A ball screw in a prosthetic joint pulls on its bearing at every step. This cover keeps the bearing in its frame.

- Datum: the screw's axis and the bearing's exposed face.
- Outer ring: 24 mm outside, 18 mm inside, standing 0.3 mm above the frame. Press on this ring only.
- The inner ring, 13 mm across at its face, and the 12 mm screw turn freely through the cover.
- The frame has four M3 threads at 27 × 15 mm.
- A motor begins 19 mm from the axis, along the longer spacing.
- A moving yoke comes within 10 mm of the datum. Leave at least 5 mm for a flat rubber buffer, 26 × 23 mm, on the cover.
- Pull: 3.9 kN.
- Twenty a year, for dry indoor use.

Thickness is scarce: with 5 mm kept for the buffer, at most 5 mm remains. I use 4 mm.

Half the pull bends the plate between ring and screws. Across the middle, where the hole leaves only 10 mm of width, that is roughly 1.95 kN × 6.7 mm / 23.5 mm³ = 555 MPa. This is above the yield of strong aluminium, so the cover is milled from tempered 42CrMo4 and blackened.

The outline is 36 × 24 mm, which stays clear of the motor. A 14 mm hole passes the screw and inner ring. Round it, a 19 mm relief, 0.5 mm deep, keeps the plate off everything but the outer ring.

Four countersunk M3 screws share the pull at about 1 kN each. Tightening them bends the plate too, since it rests on the ring and stands 0.3 mm off the frame. The usual 1.2 N m gives about 2 kN a screw, and 4 kN × 6.7 mm / 23.5 mm³ = 1140 MPa, above the roughly 900 MPa at which this steel yields. So they get 0.6 N m: about 1 kN each, which just outweighs the pull, and 570 MPa. Their heads lie flush, so the buffer beds flat.

The model, in CadQuery:

```python
"""Retainer."""

import cadquery as cq

CLEAR = {3: 3.4, 4: 4.5, 5: 5.5, 6: 6.6}
SUNK = 2.24  # a countersunk head, in diameters
SINK_PLAY = 0.2
BLOCK_HOLE = 19
RETAINER, RETAINER_R, RETAINER_HOLE, RETAINER_RELIEF = (36, 24, 4), 3, 14, 0.5
RETAINER_SCREWS = [(x, y) for x in (-13.5, 13.5) for y in (-7.5, 7.5)]


result = (
    cq.Workplane("XY")
    .box(*RETAINER, centered=(True, True, False))
    .edges("|Z")
    .fillet(RETAINER_R)
    .faces(">Z")
    .workplane(origin=(0, 0, 0))
    .hole(RETAINER_HOLE)
    .faces("<Z")
    .workplane(origin=(0, 0, 0))
    .circle(BLOCK_HOLE / 2)
    .cutBlind(-RETAINER_RELIEF)  # it bears on the outer ring only
    .faces(">Z")
    .workplane(origin=(0, 0, 0))
    .pushPoints(RETAINER_SCREWS)
    .cskHole(CLEAR[3], SUNK * 3 + SINK_PLAY, 90)
)
```
